Needed: a cap that hides the axle nut in the middle of a mower's wheel and keeps grass out.

It goes into a round well in the wheel. All heights are from the well's floor.

- The well is 53.5 mm across at 4.6 mm, opening to 53.8 mm at 13 mm.
- Below 4.6 mm the well widens to 58 mm, which leaves a square edge facing the floor.
- The nut is 18.5 mm over its corners. The shaft's end stands at 14.5 mm.
- The wheel's visible face meets the well at 14.7 mm, and its outer rim lies at 20 mm. The cap must stay below the rim, so that walls do not scrape it.
- Pushed in by hand, and not to fall out or sink in when knocked.
- Visible, pale, in full sun.
- 100,000 a year.

The square edge in the well invites a snap fit, so the cap is one ASA moulding that needs no screw and keeps its colour in the sun.

Its 1.8 mm top is slightly domed and peaks at 18.1 mm, under the wheel's rim and clear of the shaft. The skirt is cut by five slots into five legs, about 1.6 mm thick. Each has a barb that catches 0.5 mm behind the edge, with 0.1 mm of play. From the slot's end to the barb a leg is 9 mm long. It is curved, so its outer face lies 0.95 mm from the neutral axis, and pushing it in strains the root by about 3 × 0.95 × 0.5 / 9² = 1.8 percent. ASA stands only about 2 percent once, which is why the slots are 24 mm wide. Slots of 18 mm would leave wider, more curved legs, with 1.2 mm in place of the 0.95 mm; their roots would strain by 2.2 percent and might crack.

The legs run on past their barbs to the well's floor. A knock on the cap therefore goes straight into the wheel, and the barbs carry only the outward pull.

The part in FreeCAD (millimetres):

```python
"""Wheel cap. The floor of the wheel's well is at z = 9.5, and z points out of the well."""

import math
import FreeCAD as App
import Part
from FreeCAD import Vector

SOCKET_X = 120
HUB_AT = 21.5
HUB_LONG = 9
WHEEL_X = 141
TYRE_WIDE = 29
SPOKES = 5
CAP_R = 26.5
CAP_TOP = TYRE_WIDE - 2.2
CAP_HOOK_Z = 14


def lean(height, draft):
    return abs(height) * math.tan(math.radians(draft))


def outline(width, depth, inset=0, z=0):
    """A level rectangular wire round the z axis, moved inward by inset."""
    x, y = width / 2 - inset, depth / 2 - inset
    return Part.makePolygon([Vector(x, -y, z), Vector(x, y, z), Vector(-x, y, z), Vector(-x, -y, z), Vector(x, -y, z)])


def pad(width, depth, z0, z1, draft=1.0):
    """An outline raised from z0 to z1, narrowing by the draft."""
    return Part.makeLoft([outline(width, depth, 0, z0), outline(width, depth, lean(z1 - z0, draft), z1)], True, True)


under, foot = CAP_TOP - 1.8, SOCKET_X + HUB_AT + HUB_LONG - WHEEL_X

profile = [Vector(x, 0, z) for x, z in (
    (0, CAP_TOP + 0.8),
    (0, under + 0.8),
    (CAP_R - 1.7, under),
    (CAP_R - 1.5, foot),
    (CAP_R - 0.2, foot),
    (CAP_R + 0.75, CAP_HOOK_Z - 0.5),
    (CAP_R + 0.75, CAP_HOOK_Z),
    (CAP_R + 0.1, CAP_HOOK_Z),
    (CAP_R - 0.05, CAP_TOP - 1),
    (CAP_R - 1.5, CAP_TOP),
)]

# The domed top is level at the axis
dome_r = ((CAP_R - 1.5) ** 2 + 0.8 ** 2) / (2 * 0.8)
half = math.asin((CAP_R - 1.5) / dome_r) / 2
middle = Vector(dome_r * math.sin(half), 0, CAP_TOP + 0.8 - dome_r * (1 - math.cos(half)))

edges = [Part.LineSegment(a, b).toShape() for a, b in zip(profile, profile[1:])]
edges.append(Part.Arc(profile[-1], middle, profile[0]).toShape())
cap = Part.Face(Part.Wire(edges)).revolve(Vector(0, 0, 0), Vector(0, 0, 1), 360)

gap = pad(12, 24, foot - 1, under - 2, 3)  # wide, so that the legs are flat enough to bend
gap.translate(Vector(CAP_R, 0, 0))
gaps = [gap.rotated(Vector(0, 0, 0), Vector(0, 0, 1), k * 360 / SPOKES) for k in range(SPOKES)]

result = cap.cut(gaps)
Part.show(result)
```
